We need the structural back of a mirrored cabinet door, 403 x 657 mm outside.

Datum: your rear face, at the door's centre.
- A metal frame wraps the door's edge and leaves 400.4 x 654.4 mm inside it. Its rear legs lie on your rear face, and its front lip begins 11.4 mm in front.
- M3 screws from behind hold the frame and the hinge at x = ±194, y = ±90 and ±270, and at x = ±150, y = ±321. They reach up to 2.2 mm past your rear face.
- The mirror, 397.4 x 651.4 mm with its soft edging, starts 3.8 mm in front, on a 3 mm foam pad. It weighs 3.85 kg and rests on your bottom edge.
- A magnetic catch at x = -185.5, y = 0 must hold on your rear face. Two bumpers land at x = -183.5, y = ±307.5.

Somebody may lean on the open door's free edge with 100 N. Bathroom air; 20,000 a year.

The catch needs magnetic steel and the mirror needs a tray, so one folded pan in 0.8 mm mild steel does both. It is powder coated with the threads masked.

The pan is 400 x 654 mm, 0.2 mm clear of the frame on each side. Its edges turn forward to 9.5 mm, which carries the mirror's edge and stiffens the sheet, and stops 1.9 mm short of the frame's lip. Inside it measures 398.4 x 652.4 mm, 0.5 mm clear round the edged mirror. The corners are cut open, so the four folds do not meet.

A sheet 0.8 mm thick holds less than two turns of an M3 thread. Twelve collars, drawn and tapped in the die, stand 1 mm proud and give 1.8 mm, or 3.6 turns. They end 2 mm short of the glass. Their walls are only 0.4 mm thick, so tightening torque must be limited.

The model, in CadQuery:

```python
"""Door back."""

import cadquery as cq

DOOR_W = 403
DOOR_H = 657
PAN_T, PAN_R = 0.8, 0.8  # door back, 22 gauge
PAN_INSET, PAN_H, PAN_RELIEF = 1.5, 9.5, 2
PAN_W, PAN_L = DOOR_W - 2 * PAN_INSET, DOOR_H - 2 * PAN_INSET
SCREW_D = 3
COLLAR_H = 1  # tapped collars drawn from the door back
SCREW_INSET = 7.5
STILE_SCREWS, RAIL_SCREWS = (-270, -90, 90, 270), (-150, 150)
DOOR_HOLES = [(s * (DOOR_W / 2 - SCREW_INSET), y) for s in (-1, 1) for y in STILE_SCREWS] + [
    (x, s * (DOOR_H / 2 - SCREW_INSET)) for s in (-1, 1) for x in RAIL_SCREWS
]

inside = (
    cq.Workplane("XY", origin=(0, 0, PAN_T))
    .box(PAN_W - 2 * PAN_T, PAN_L - 2 * PAN_T, PAN_H, centered=(True, True, False))
    .faces("<Z")
    .edges()
    .fillet(PAN_R)
)
reliefs = (
    cq.Workplane("XY")
    .rarray(PAN_W - 2 * (PAN_R + PAN_T), PAN_L - 2 * (PAN_R + PAN_T), 2, 2)
    .rect(2 * PAN_RELIEF, 2 * PAN_RELIEF)
    .extrude(PAN_H, both=True)
)
collars = cq.Workplane("XY").pushPoints(DOOR_HOLES).circle((SCREW_D + PAN_T) / 2).extrude(PAN_T + COLLAR_H)
holes = cq.Workplane("XY").pushPoints(DOOR_HOLES).circle(SCREW_D / 2).extrude(PAN_H, both=True)

pan = (
    cq.Workplane("XY")
    .box(PAN_W, PAN_L, PAN_H, centered=(True, True, False))
    .faces("<Z")
    .edges()
    .fillet(PAN_R + PAN_T)
    .cut(inside)
    .cut(reliefs)
    .union(collars)
    .cut(holes)
)

result = pan
```
